We want a cover over the plugs and leads beside the wrist motors at the rear of a robot arm, so that nothing catches them when the arm swings.

Datum: the elbow axis; x forward, y outward to the side, z up, in mm. The hood fixes to two M8 threads that face outward at y = 132, at x = −257, z = 95 and z = −200. Outward of y = 132 the leads lie between x −470 and −240 and z −240 and 200, and bulge out to y = 241. At z 150 to 206 they run on forward to x −150, into a splitter box that takes up x −170 to −30 and z 152 to 212, out to y = 196. The elbow motor, 190 square with plugs that reach 148 rearward, stands on the elbow axis and sticks out past the hood; it must come off without touching it.

Its only loads are knocks and its own weight under the arm's acceleration. Splash, oil mist, 55 °C. 400 a year, one colour, no painting.

A dome sheds knocks and has no corner to catch on, but for the two at the front where the notch cuts the rim. This one is 658 mm across and 228 mm deep, which leaves ample room over the leads. It is moulded in ABS, coloured through, with a 4 mm wall.

Two hollow cones reach down from the dome to the threads, so short screws clamp the cones' floors and don't press on the crown. Radii of 6 mm on one side and 2 mm on the other keep the wall even where cone meets dome. The 13 mm holes in the feet take steel bushes, which carry the screws' clamping force in place of the plastic.

A round notch of 212 mm radius at the crown clears the elbow motor and its plugs, and keeps the rim 4 mm off the splitter box. Its wall leans 4 degrees, so the two mould halves can shut on each other there and the tool needs no slide. The rim has draft as well.

The notch leaves the last 30 mm of the lowest leads bare, just behind the splitter box, so there something can still catch them. To cover them, the notch's middle must move 60 mm forward and its radius at the crown grow to 228 mm. That keeps the rim as far off the box as now, and still clears the elbow motor's plugs by 30 mm.

The part in CadQuery (millimetres):

```python
"""Motor hood.

The origin is the middle of the dome's rim, at x = -335, y = 132, z = 62 from the brief's datum.
Here x points forward, y down and z outward.
"""

import math
import cadquery as cq

HOOD_R = 328
HOOD_DEPTH = 228
HOOD_WALL = 4
HOOD_BITE = (310, 40, 212)
HOOD_FEET = [(78, -33), (78, 262)]
HOOD_BUSH = 12
HOOD_ROUND, HOOD_SHUT_OFF = HOOD_WALL / 2, 4  # radius of its inside corners; lean of the notch, on which the mould's halves shut


def hood_dome(inset):
    """The hood's dome, from its rim on z = 0; inset by the wall for the inside."""
    r, h = HOOD_R - inset, HOOD_DEPTH - inset
    return (
        cq.Workplane("XZ")
        .moveTo(0, -inset)
        .lineTo(r + 0.04 * (20 + inset), -inset)
        .lineTo(r, 20)
        .bezier([(r - 5, 0.66 * h), (0.6 * r, h), (0, h)], includeCurrent=True)
        .close()
        .revolve(360, (0, 0, 0), (0, 1, 0))
    )


def hood_foot(spot, inset):
    """A hollow cone that reaches down from the dome to a screw."""
    cone = cq.Solid.makeCone(19 - inset, 28 - inset, HOOD_DEPTH + 20 - inset, cq.Vector(*spot, inset))
    return cq.Workplane(obj=cone).faces("<Z").edges().fillet(HOOD_ROUND + HOOD_WALL - inset)


def hood_skin(inset):
    """The dome with its feet blended in: its outside, or inset by the wall, the room under it."""
    skin = hood_dome(inset)
    for spot in HOOD_FEET:
        skin = skin.cut(hood_foot(spot, HOOD_WALL - inset))
    # the mouths of the feet are the only edges that are neither level nor in a plane along x
    return (
        skin.edges()
        .filter(lambda e: min(e.BoundingBox().ylen, e.BoundingBox().zlen) > 1)
        .fillet(HOOD_ROUND + HOOD_WALL - inset)
    )


def hood_bite():
    """The round notch for the elbow motor; it has its radius at the crown, and narrows toward the rim."""
    (x, y, r), lean = HOOD_BITE, math.tan(math.radians(HOOD_SHUT_OFF))
    cone = cq.Solid.makeCone(r - (HOOD_DEPTH + 20) * lean, r + 20 * lean, HOOD_DEPTH + 40, cq.Vector(x, y, -20))
    return cq.Workplane(obj=cone)


def hood_pins():
    """The holes for the bushes in the feet."""
    return cq.Workplane("XY").pushPoints(HOOD_FEET).circle(HOOD_BUSH / 2 + 0.5).extrude(HOOD_WALL + 1)


result = hood_skin(0).cut(hood_skin(HOOD_WALL)).cut(hood_bite()).cut(hood_pins())
```
